A robot's wheel turns on a fixed axle. This part stops that axle from turning in its block when the motor pulls.

Requirements, from the axle's centre and the block's face:
- Axle: 20 mm diameter with two flats 16 mm apart. This section ends 6.5 mm from the block's face; an M16 thread follows, up to 33 mm.
- A washer, 30 mm outside and 3 mm thick, and a lock nut 19.6 mm high clamp the stack against the block. The washer must not land on the axle's shoulder.
- Block: four M6 threads at ±22 mm along the flats and ±16 mm across them.
- Torque: 30 N m, in both directions.
- Place: inside a closed body, with some damp.
- Quantity: 120 a year.

Two short flats must pass 30 N m, so contact pressure chooses the material. Each flat is 12 mm long and bears over 6.5 mm of depth. Once bedded in, the couple acts over about 8 mm: 30 / 0.008 = 3.75 kN on 39 mm², or 96 MPa on average and twice that at the edge. S355 steel has room for 192 MPa; soft aluminium sheet would be near yield.

The plate is 8 mm thick. It stands 1.5 mm proud of the axle's shoulder, so the nut clamps the plate, and it leaves thread enough for the washer and nut.

The hole follows the axle's outline with 0.1 mm of room at each flat. At 64 × 52 mm, the plate keeps 10 mm from each screw's centre to the edge. The screws sit 27 mm out and carry 276 N each.

It is a flat profile, so the laser cuts it complete. Zinc plating keeps off rust.

The model, in FreeCAD:

```python
"""Torque plate."""

import math

import FreeCAD as App
import Part
from FreeCAD import Vector

CLEAR = {3: 3.4, 4: 4.5, 5: 5.5, 6: 6.6, 8: 9, 12: 12.2}  # clearance holes
TORQUE_W, TORQUE_H, TORQUE_T = 64, 52, 8
TORQUE_SCREWS = [(sx * 22, sy * 16) for sx in (1, -1) for sy in (1, -1)]
AXLE_R = 10
AXLE_FLATS = 16

plate = Part.makeBox(TORQUE_W, TORQUE_H, TORQUE_T,
                     Vector(-TORQUE_W / 2, -TORQUE_H / 2, -TORQUE_T))
corners = [e for e in plate.Edges if abs(e.Length - TORQUE_T) < 1e-6]
plate = plate.makeFillet(6, corners)

# axle hole: a circle with two flats
r = AXLE_R + 0.2
y = (AXLE_FLATS + 0.2) / 2
x = math.sqrt(r**2 - y**2)
axle_wire = Part.Wire([
    Part.LineSegment(Vector(-x, -y, 0), Vector(x, -y, 0)).toShape(),
    Part.Arc(Vector(x, -y, 0), Vector(r, 0, 0), Vector(x, y, 0)).toShape(),
    Part.LineSegment(Vector(x, y, 0), Vector(-x, y, 0)).toShape(),
    Part.Arc(Vector(-x, y, 0), Vector(-r, 0, 0), Vector(-x, -y, 0)).toShape(),
])
axle = Part.Face(axle_wire).extrude(Vector(0, 0, -TORQUE_T))

screws = [Part.makeCylinder(CLEAR[6] / 2, TORQUE_T, Vector(sx, sy, -TORQUE_T))
          for sx, sy in TORQUE_SCREWS]

result = plate.cut([axle] + screws)
Part.show(result)
```
